In a toggle clamp, two rollers push up against a hard track while the clamp locks. Design that track. Sizes are in mm from the shaft axis (x forward) and the clamp's mid-plane.
- Rollers: Ø26, 10 wide, from 7.6 to 17.6 on each side; they roll from x −50 to 28.5.
- Load: 15 kN in all at x 28.5 on every clamping, 64 kN at the limit, and far less behind x 0.
- Housing: two halves close around the track. From x −67.3 to 2.3 each has a groove 5.24 high with fully rounded ends, reaching 20 from the mid-plane. Up to x 42 the room reaches only 17.9, with a 3 mm radius in its upper corners. A solid roof lies above.
- A sensor rail and a moving flag pass vertically through the middle, up to 9.8 from the mid-plane and as far forward as x −7.
- Quantity: 5,000 a year.

Rolling contact under 64 kN needs a hard face, so the track is a plate of O1 at 60 HRC. It is laser-cut, milled to its bevel, hardened and ground on both faces to 5.2 mm, which leaves 0.04 in the grooves.

One fork-shaped plate serves both rollers, so both run at the same height. Its prongs leave a gap of 21 mm for the rail and flag. There each roller has only about 7 mm of track, but the load is small. From x −5 forward the plate is solid, and the rollers bear on their full width where the toggle locks.

The prongs are 39.7 mm wide overall and are trapped in the grooves, so no screw or glue is needed. Ahead of x −1 the plate narrows to 35.2, and a 2.6 mm bevel on its upper edges clears the roof's radius. The full load then goes flat into the roof.

The grooves' rounded ends set the prongs' length. Between them a sharp-edged plate of 5.2 has just 65 mm, so prongs from x −65 to 0 would have no play, and the 1 mm radius at their step would cut into the housing by up to 0.08 mm. The prongs therefore run from x −64.5 to −1, which only changes the paths of the laser and the bevel cutter. Even when the plate lies against the top or bottom of the grooves, its edges clear the rounded ends by 0.18 mm or more.

CAD program (build123d, mm):

```python
"""Track strip. The rollers run on its underside; the bevels on top clear the roof's blend."""

from build123d import *

CHANNEL_DEPTH = 17.8
STRIP_DEPTH = 20
STRIP_FROM = -65
STRIP_TO = 41
STRIP_T = 5.2
STRIP_BEVEL = 2.6
STRIP_HELD_TO = 0
STRIP_SHORT = (0.5, 1)  # left off the prongs at the rear and at the step, to clear the grooves' rounded ends
STRIP_GAP = 21
STRIP_BRIDGE = -5


def outline(corners, plane=Plane.XY):
    """A polygon, counter-clockwise; a third number rounds that corner."""
    with BuildSketch(plane) as sketch:
        Polygon(*[tuple(corner[:2]) for corner in corners], align=None)
        for x, y, *radius in corners:
            if radius:
                fillet(sketch.vertices().sort_by_distance((x, y, 0))[0], radius[0])
    return sketch.sketch


def strip_outline(bevelled=False):
    """Seen from above, x from the shaft's axis; flag and rail pass between the prongs. Or its bevelled edges, drawn on past the piece."""
    wide, narrow, gap = STRIP_DEPTH - 0.15, CHANNEL_DEPTH - 0.2, STRIP_GAP / 2
    rear, step = STRIP_FROM + STRIP_SHORT[0], STRIP_HELD_TO - STRIP_SHORT[1]
    prong = [(STRIP_BRIDGE, -gap, 3), (rear, -gap, 1), (rear, -wide, 1), (step, -wide, 1)]
    beyond = [(rear - STRIP_T, -wide - STRIP_T), (step, -wide - STRIP_T)]
    half = [*(beyond if bevelled else prong), (step, -narrow, 1), (STRIP_TO, -narrow, 5)]
    return outline(half + [(x, -y, *r) for x, y, *r in half[::-1]])


with BuildPart() as part:
    extrude(strip_outline(bevelled=True), STRIP_T / 2, both=True)
    chamfer(part.faces().sort_by(Axis.Z)[-1].edges(), STRIP_BEVEL)
    extrude(strip_outline(), STRIP_T, both=True, mode=Mode.INTERSECT)

result = part.part
```
